Front closure for a motion sensor's case, V-0, 200,000 a year; stray light must not reach the detector. Datum: device centre on the wall, z outwards, mm.

- Case rim z 1; inside 37.6 x 44.4 about y −11.8. Windows 3.9 wide at x ±16.3 in top and bottom walls, upper edges z −5.65. Case claws at x ±20, y 0 and −23.6 must stay reachable.
- Mounting frame beside the case: front z 1, flat from x ±22.2 outwards; the closure rests on it.
- Sensor board: front z −4.5, to be held near the corners (±15.2, −30.6 and 5.5); 1.6 holes at the upper two.
- Detector: (0, −25.7), 8.2 across, top z 0.1.
- Lens: inner radius 10 about x 0, z −1.6; 16 long, edges on z 2.2, a 1.4 notch at each end.
- Passing through: masks, radius 12.8–13.8, 13.2 long; stem 2 square at (0, −12.3), moving ±2; dial hubs 3 across at (±9, 4.2); hooks 3.7 x 1.3, outer faces at x ±18.55 with barbs 0.65 further out, y −30.5 and −11.

Almost everything in the sensor passes through or rests on this part, so I keep it to one flat plate, 1.2 mm thick and 47 x 46.8 mm, moulded in black ABS V0. The dark resin keeps stray light from the detector.

Four hooks, 1.1 mm thick, snap into the case windows. Notches in the side edges let a screwdriver reach the case's claws. Four posts end 0.15 mm above the sensor board, and two of them carry 1.4 mm pegs that locate it in its holes.

The detector looks out through a 17 x 13.6 mm window with sides sloped at 20°. Beside it two curved cheeks support the lens from inside, and a 1.2 mm key at each end enters its notch. The other openings follow the moving parts: a 7 x 2.6 mm slot for the stem's travel, 3.6 mm holes for the hubs and curved masks' slots 1.8 mm wide.

CAD program (FreeCAD, mm):

```python
"""Lens holder."""

import math

import FreeCAD as App
import Part
from FreeCAD import Vector

WALL, PLAY, DRAFT = 1.2, 0.2, 0.6
BARB, BARB_H, HOOK_T, HOOK_W, LATCH = 0.65, 1.7, 1.1, 3.5, 0.15  # all snap hooks, and the play behind a barb
FRAME_T = 1
MODULE = 23.6
CLAW_W = 5
TUB_W, LID_W, LID_TOP, LID_HOOK_X, LID_HOOK_Z = 40, 47, FRAME_T + WALL, 16.3, -5.8
SENSOR_Y = -MODULE / 2
SENSOR_H = 2 * MODULE - 2 * PLAY
LEDGE_TOP = 14
SELECTOR_Y = -12.3
SELECTOR_STEP = 2
LENS_Y, LENS_Z, LENS_R, LENS_L, LENS_KEY = -25.7, -1.6, 10.8, 16, 1.2
LENS_RIM = 0.8
MASK_R = 13.8
MASK_L = 13.2
FRONT_HOOK_X = 18.55
FRONT_HOOK_Y = (-30.5, -11)
FRONT_HOOK_T = 1.3
DIAL_PITCH = 18
DIAL_Y = 4.2
SHAFT_D = 2
POST_D = 2.4
PEG_HOLE = 1.6
STEM_W = 2
BOARD_T = 1.6
SENSOR_BOARD_Z = -6.1
POST_X = 15.2
POST_Y = (-30.6, 5.5)
SENSOR_BOARD_TOP = SENSOR_BOARD_Z + BOARD_T
PEG_HOLES = [(s * POST_X, POST_Y[1]) for s in (-1, 1)]
DIALS = [(s * DIAL_PITCH / 2, DIAL_Y) for s in (-1, 1)]


def inset(height, draft):
    """How far a drafted side moves in over a height."""
    return abs(height) * math.tan(math.radians(draft))


def rectangle(x, y, z, w, d):
    """A horizontal rectangle around (x, y) at height z."""
    corners = [(-1, -1), (1, -1), (1, 1), (-1, 1), (-1, -1)]
    return Part.makePolygon([Vector(x + i * w / 2, y + j * d / 2, z) for i, j in corners])


def block(x, y, z, w, d, h):
    """A straight block around (x, y), up from height z."""
    return Part.makeBox(w, d, h, Vector(x - w / 2, y - d / 2, z))


def drafted_block(x, y, z, w, d, h, draft):
    """A block around (x, y) that narrows from height z to z + h; h < 0 goes down."""
    e = 2 * inset(h, draft)
    return Part.makeLoft([rectangle(x, y, z, w, d), rectangle(x, y, z + h, w - e, d - e)], True, True)


def drafted_pin(x, y, z, r, length, draft):
    """A round pin down from height z, narrowing to its end."""
    return Part.makeCone(r, r - inset(length, draft), length, Vector(x, y, z), Vector(0, 0, -1))


def lid_hook():
    """A hook down from the lid, with its barb toward +y: it holds an edge at LID_HOOK_Z, and has its lead-in below."""
    end = LID_HOOK_Z - BARB_H
    stem = drafted_block(0, -HOOK_T / 2, FRAME_T, HOOK_W + PLAY, HOOK_T, end - FRAME_T, DRAFT)
    profile = [
        (-0.4, LID_HOOK_Z),
        (BARB, LID_HOOK_Z),
        (BARB, LID_HOOK_Z - 0.4),
        (-0.1, end),
        (-0.4, end),
        (-0.4, LID_HOOK_Z),
    ]
    wire = Part.makePolygon([Vector(-HOOK_W / 2, y, z) for y, z in profile])
    barb = Part.Face(wire).extrude(Vector(HOOK_W, 0, 0))
    return stem.fuse(barb)


# It rests on the mounting frame; its notches let a screwdriver press the case's claws in.
corner_r = 1.5
outlines = [
    rectangle(0, SENSOR_Y, z, LID_W - 2 * corner_r, SENSOR_H - 2 * corner_r).makeOffset2D(r)
    for z, r in ((FRAME_T, corner_r), (LID_TOP, corner_r - inset(WALL, DRAFT)))
]
holder = Part.makeLoft(outlines, True, True)
for s in (-1, 1):
    for k in (-1, 0):
        holder = holder.cut(block(s * (TUB_W + LID_W) / 2, k * MODULE, FRAME_T, LID_W, CLAW_W, WALL))
for x in (-LID_HOOK_X, LID_HOOK_X):
    for angle in (0, 180):
        holder = holder.fuse(
            lid_hook()
            .translated(Vector(x, SENSOR_H / 2 - WALL - PLAY, 0))
            .rotated(Vector(0, 0, 0), Vector(0, 0, 1), angle)
            .translated(Vector(0, SENSOR_Y, 0))
        )

# cheeks under the lens
lens_seat = Part.makeCylinder(LENS_R - LENS_RIM, 100, Vector(0, -50, LENS_Z), Vector(0, 1, 0))
for s in (-1, 1):
    cheek = drafted_block(0, LENS_Y + s * (LENS_L - WALL) / 2, LID_TOP, 30, WALL, LEDGE_TOP - LID_TOP, DRAFT)
    holder = holder.fuse(cheek.common(lens_seat))

# the detector's window
holder = holder.cut(drafted_block(0, LENS_Y, LID_TOP, 17, LENS_L - 2 * WALL, -WALL, 20))
for s in (-1, 1):
    holder = holder.fuse(block(0, LENS_Y + s * (LENS_L - 1) / 2, LENS_Z + LENS_R - 2, LENS_KEY, 0.9, 2))

# slots of the masks
for s in (-1, 1):
    holder = holder.cut(block(s * (MASK_R - 0.8), LENS_Y, FRAME_T, 1.8, MASK_L + PLAY, WALL))
holder = holder.cut(
    drafted_block(0, SELECTOR_Y, LID_TOP, STEM_W + 2 * SELECTOR_STEP + 1, STEM_W + 0.6, -WALL, DRAFT)
)
for x, y in DIALS:
    holder = holder.cut(Part.makeCylinder((SHAFT_D + 1 + 3 * PLAY) / 2, WALL, Vector(x, y, FRAME_T)))
for s in (-1, 1):
    for y in FRONT_HOOK_Y:
        x = s * (FRONT_HOOK_X + (0.1 - FRONT_HOOK_T) / 2)
        holder = holder.cut(block(x, y, FRAME_T, FRONT_HOOK_T + 2 * BARB + 0.1, HOOK_W + 2 * PLAY, WALL))

# posts that hold the sensor board down
post_end = SENSOR_BOARD_TOP + LATCH
for s in (-1, 1):
    for y in POST_Y:
        holder = holder.fuse(drafted_pin(s * POST_X, y, FRAME_T, POST_D / 2, FRAME_T - post_end, DRAFT))
for x, y in PEG_HOLES:
    holder = holder.fuse(
        drafted_pin(x, y, post_end, (PEG_HOLE - PLAY) / 2, post_end - SENSOR_BOARD_Z - PLAY, 3)
    )

result = holder.removeSplitter()
Part.show(result)
```
